- Ties together the two upright side plates of a robot arm's turret and keeps them parallel, so that the shoulder shaft between them runs square.
- The plates are 6 mm ABS. Their inner faces are 93 mm apart, and each may be recessed by up to 1 mm.
- Each plate has a 4.5 mm hole at every tie. Four ties are spread over the plates.
- An upper arm, a chain and cables move between the plates, so the tie should be slim: 12 mm across at most.
- The hardest sideways push is 16 N at the gripper, all that the base drive can exert there.
- One plate must come off for service while the ties stay on the other.
- 800 a year; dry classrooms.

With only 16 N of side push, length matters more than strength: four equal ties keep the plates parallel. I turn them from 8 mm 6061 aluminium and face both ends, so the length is set on the lathe and not by the plastic.

The tie is 95 mm long, 2 mm more than the gap, because each end stands in a seat 1 mm deep. The seat locates the tie sideways; otherwise it could shift by the play of a 4 mm screw in a 4.5 mm hole.

Each end has its own M4 thread, 10 mm deep, so one plate can be taken off while the tie stays screwed to the other. At 8 mm across there are 2 mm of metal around the thread, and the tie takes little room from the arm and cables. Small chamfers help it into its seats.

The model, in OpenSCAD:

```openscad
// Turret spacer.

$fn = 96;

PITCH = 0.7;  // M4
LEAD_IN = 0.4;
PLATE_T = 6;
PLATE_GAP = 1.25;
SEAT = 1;
FORE_W = 32;  // from the middle to the inner face
UPPER_W = FORE_W + PLATE_T + PLATE_GAP;
TURRET_W = UPPER_W + PLATE_T + PLATE_GAP;
SPACER_D = 8;
SPACER_THREAD = 10;
eps = 0.01;

// Blind thread; the mouth's z points out of its hole.
module tapped(m, depth) {
    translate([0, 0, -depth])
        cylinder(d = m, h = depth + eps);
    translate([0, 0, -depth - 3 * PITCH])
        cylinder(d = m - PITCH, h = depth + 3 * PITCH);
}

module bar(d, length) {
    rotate_extrude()
        polygon([
            [0, 0],
            [d / 2 - LEAD_IN, 0],
            [d / 2, LEAD_IN],
            [d / 2, length - LEAD_IN],
            [d / 2 - LEAD_IN, length],
            [0, length]
        ]);
}

length = 2 * (TURRET_W + SEAT);
m = 4;
depth = SPACER_THREAD;
d = SPACER_D;

difference() {
    bar(d, length);
    translate([0, 0, length])
        tapped(m, depth);
    rotate([180, 0, 0])
        tapped(m, depth);
}
```
